On an expanding coil mandrel, this piece slides along the spindle and pushes the linkage that opens four segments; 120 a year, greased, in shop dust. Measured from its front face with a 508 mm coil clamped, it runs on a 119.92 mm spindle over a fixed key 32 wide, from 50 to 190 back and with its top 67 from the axis, and it moves 53 mm forward and 31 back. Four steel lugs, 35 wide and 249 long, are to be welded along it at 90 degrees, one of them over the key, with their undersides 88 from the axis, and an end plate, held by six M10 screws evenly spaced on a 158 circle, one of them 10 degrees anticlockwise from the key as seen from the front, pushes its front face back to open the segments; one lug at a time brings up to 15 kN inward and, in the smallest coil bore of 450, 28 kN along the axis.

The lugs are welded on, so the sleeve is S355, turned from hollow bar. Welding pulls the bore out of round, so it is bored and honed to 120 mm afterwards, which leaves 0.08 mm of play on the spindle.

Length follows from the key. With the sleeve fully forward, the key ends 243 mm behind the front face, so 250 mm keeps all of it covered. The keyway is 32.1 wide for a free slide.

The outside is 180 mm, milled with four flats at 88 mm from the axis to seat the lugs. That leaves 20.6 mm of steel between a flat and the keyway. The M10 holes go 24 mm into the front face.

A groove 6 mm wide and 2 deep in the bore spreads grease from a drilled M8 port, placed between two lugs where a grease gun can reach it.

The part in build123d (millimetres):

```python
"""Sleeve. z runs back along the spindle's axis, with the front face at z = -320; the key is on +x."""

from math import acos, cos, radians, sin, tan
from build123d import *

MOUTH = 1  # chamfer of the bore
QUENCH_R = 0.5
SPINDLE_D = 120
SEGMENTS = 4
SLEEVE_D, SLEEVE_Y0, SLEEVE_Y1, SLEEVE_KEY_PLAY = 180, -320, -70, 0.1
GREASE_Y, GREASE_W, GREASE_D = -150, 6, 124  # groove in the sleeve's bore
END_CIRCLE = 158
END_SCREW_ANGLE = 10
CUT = Mode.SUBTRACT
RIGHT = (1, 0, 0)
LEFT = (-1, 0, 0)
BACK = (0, 1, 0)
UP = (0, 0, 1)


def polar(r, angle):
    return r * cos(radians(angle)), r * sin(radians(angle))


def circle_of(d, count, start=0):
    return [polar(d / 2, start + 360 * k / count) for k in range(count)]


def facing(way, x=0, y=0, z=0):
    """A place whose z axis points along way."""
    return Location(Plane((x, y, z), x_dir=BACK if way[0] else RIGHT, z_dir=way))


def contour(*corners, mode=Mode.ADD):
    """Sketches a closed outline; a corner's third value is its radius."""
    runs = []
    for before, here, after in zip(corners[-1:] + corners[:-1], corners, corners[1:] + corners[:1]):
        p = Vector(here[:2])
        if len(here) == 2:
            runs.append([p])
            continue
        a, b = (Vector(before[:2]) - p).normalized(), (Vector(after[:2]) - p).normalized()
        half, r = acos(a.dot(b)) / 2, here[2]
        runs.append([p + a * r / tan(half), p + (a + b).normalized() * (r / sin(half) - r), p + b * r / tan(half)])
    edges = []
    for run, following in zip(runs, runs[1:] + runs[:1]):
        if len(run) == 3:
            edges.append(Edge.make_three_point_arc(*run))
        if (run[-1] - following[0]).length > 1e-6:
            edges.append(Edge.make_line(run[-1], following[0]))
    add(Face(Wire(edges)), mode=mode)


def bosses(d, places, way, length, mode=Mode.ADD):
    with Locations(*[facing(way, *p) for p in places]):
        Cylinder(d / 2, length, align=(Align.CENTER, Align.CENTER, Align.MIN), mode=mode)


def drill(d, places, way, depth):
    bosses(d, places, way, depth, CUT)


def turned(*profile, mode=Mode.ADD):
    """Revolves a profile of (diameter, z) corners about z."""
    with BuildSketch(Plane.XZ, mode=Mode.PRIVATE) as section:
        contour(*[(c[0] / 2, *c[1:]) for c in profile])
    revolve(section.sketch, Axis.Z, mode=mode)


def stepped(start, *steps, bore=0, lead=1, mouth=0, root=0, mode=Mode.ADD):
    """A shaft along z from start; each step is a diameter and the z where it ends.

    lead: chamfer of ends and shoulders; mouth: that of the bore; root: radius under high shoulders. A step of less than 0.2 is a short cone.
    """
    def corner(d, z, neighbour, way):
        if lead and d - neighbour > 2 * lead:
            return [(d - 2 * lead, z), (d, z + way * lead)][::way]
        if 0 < d - neighbour < 0.2:
            return [(d, z + way)]
        return [(d, z, root) if root and neighbour - d > 8 * root else (d, z)]

    profile, z = [], start
    sizes = [0, *[d for d, _ in steps], 0]
    for before, (d, end), after in zip(sizes, steps, sizes[2:]):
        profile += corner(d, z, before, 1) + corner(d, end, after, -1)
        z = end
    turned(*profile, (bore + 2 * mouth, z), (bore, z - mouth), (bore, start + mouth), (bore + 2 * mouth, start), mode=mode)


KEYS = {28: (8, 7, 4, 3.3), 35: (10, 8, 5, 3.3), 36: (10, 8, 5, 3.3), 65: (18, 11, 7, 4.4), 70: (20, 12, 7.5, 4.9), 90: (25, 14, 9, 5.4), 120: (32, 18, 11, 7.4)}


def keyway(d, z0, z1, play=0, hardened=False):
    width, _, _, depth = KEYS[d]
    half, top, radius = (width + play) / 2, d / 2 + depth, [QUENCH_R] * hardened
    with BuildSketch(Plane.XY.offset(z0), mode=Mode.PRIVATE) as way:
        contour((0, -half), (top, -half, *radius), (top, half, *radius), (0, half))
    extrude(way.sketch, z1 - z0, mode=CUT)


LUG_SEAT, BETWEEN_LUGS = 88, Rot(0, 0, 180 / SEGMENTS)  # flats that seat the lugs


def lug_flats(z0, z1):
    with Locations((0, 0, (z0 + z1) / 2)), PolarLocations(LUG_SEAT + 5, SEGMENTS):
        Box(10, 60, z1 - z0, mode=CUT)


with BuildPart() as sleeve:
    stepped(SLEEVE_Y0, (SLEEVE_D, SLEEVE_Y1), bore=SPINDLE_D, mouth=MOUTH)
    drill(GREASE_D, [(0, 0, GREASE_Y - GREASE_W / 2)], UP, GREASE_W)
    with Locations(BETWEEN_LUGS):
        drill(8, [(SLEEVE_D / 2, 0, GREASE_Y)], LEFT, 10)
        drill(5, [(SLEEVE_D / 2, 0, GREASE_Y)], LEFT, 30)
    lug_flats(SLEEVE_Y0, SLEEVE_Y1)
    keyway(SPINDLE_D, SLEEVE_Y0, SLEEVE_Y1, SLEEVE_KEY_PLAY)
    drill(10, [(x, y, SLEEVE_Y0) for x, y in circle_of(END_CIRCLE, 6, -END_SCREW_ANGLE)], UP, 24)

result = sleeve.part
```
